Inside a shutter, one live conductor must fire a flash in two ways. Everything lies in one plane; places are radius/angle from the lens axis, anticlockwise.

- Supply: the end of an insulated 1.3 mm rod, pointing inward at 25.9/222.5. From there out to radius 26.8 the rod is cut away up to 0.27 mm above the plane, as a step for the wire. The case wall is at radius 27.
- Electronic flash: an earthed stud, 1.8 mm across, moves from 18.2/238.5 to 18.2/228.2 as the shutter opens. It must make contact there with about 0.5 N.
- Bulbs: a selector peg with an insulated surface, 1.2 mm across, moves from 25.1/208 to 25.1/200. Only then may an earthed 1 mm pin make contact, as it arrives at 22.5/168.
- Keep clear of earthed posts: 3 mm at 21.1/209, 2 mm at 22.7/189, 1.8 mm at 23.4/178, 1 mm at 21.5/219. An earthed hub fills the middle out to radius 16.2, and an earthed foot, 4 mm wide, reaches in to radius 22.4 along 159°. A moving part lies 0.4 mm below the plane.
- Low-voltage contacts, dry air, no adjustment by the user.
- 1,000 a year.

One springy wire can be conductor and both contacts. I use 0.5 mm phosphor bronze, silvered so that light contacts stay reliable, bent in a single plane and soldered to the rod at its sharpest bend. That bend's corner is at radius 27.3, which puts its outer edge at 26.75: 0.05 mm inside the end of the rod's step, and 0.25 mm from the wall. With the corner at 27.5 the edge would reach 26.9, 0.1 mm too far for the step and only 0.1 mm from the wall.

The short leg runs inward to radius 17.6. The stud pushes it about 0.28 mm. With some 7.9 mm free between the rod's end and the stud, its stiffness is 3 x 110,000 x 0.00307 / 7.9³ = 2.1 N/mm, so the contact force is about 0.6 N, a little over the 0.5 N asked.

The long leg goes round the posts: outside the first, out to radius 26.3 by the third, then back in to 23.6, where it faces the release pin. At rest it clears that pin by about 0.3 mm. When the peg comes round to 200° it pushes the leg in by roughly 0.35 mm, and the tip, further along, moves more.

All bends have a 0.8 mm radius. The wire passes 0.15 mm above the moving part, so it has to be set by hand.

The part in CadQuery (millimetres):

```python
"""Contact wire."""

from math import cos, radians, sin
import cadquery as cq

FLASH_AT = 222.5
CONTACT, CONTACT_WIRE, CONTACT_BEND_R = [(17.6, 225.7), (27.3, FLASH_AT), (23.7, 211), (24.6, 200), (26.3, 178), (23.6, 172), (23.6, 166.5)], 0.5, 0.8


def polar(radius, angle):
    return cq.Vector(radius * cos(radians(angle)), radius * sin(radians(angle)), 0)


points = [polar(*place) for place in CONTACT]
path = cq.Wire.makePolygon(points).fillet(CONTACT_BEND_R)

result = (
    cq.Workplane(cq.Plane(origin=points[0], xDir=(0, 0, 1), normal=points[1] - points[0]))
    .circle(CONTACT_WIRE / 2)
    .sweep(path)
)
```
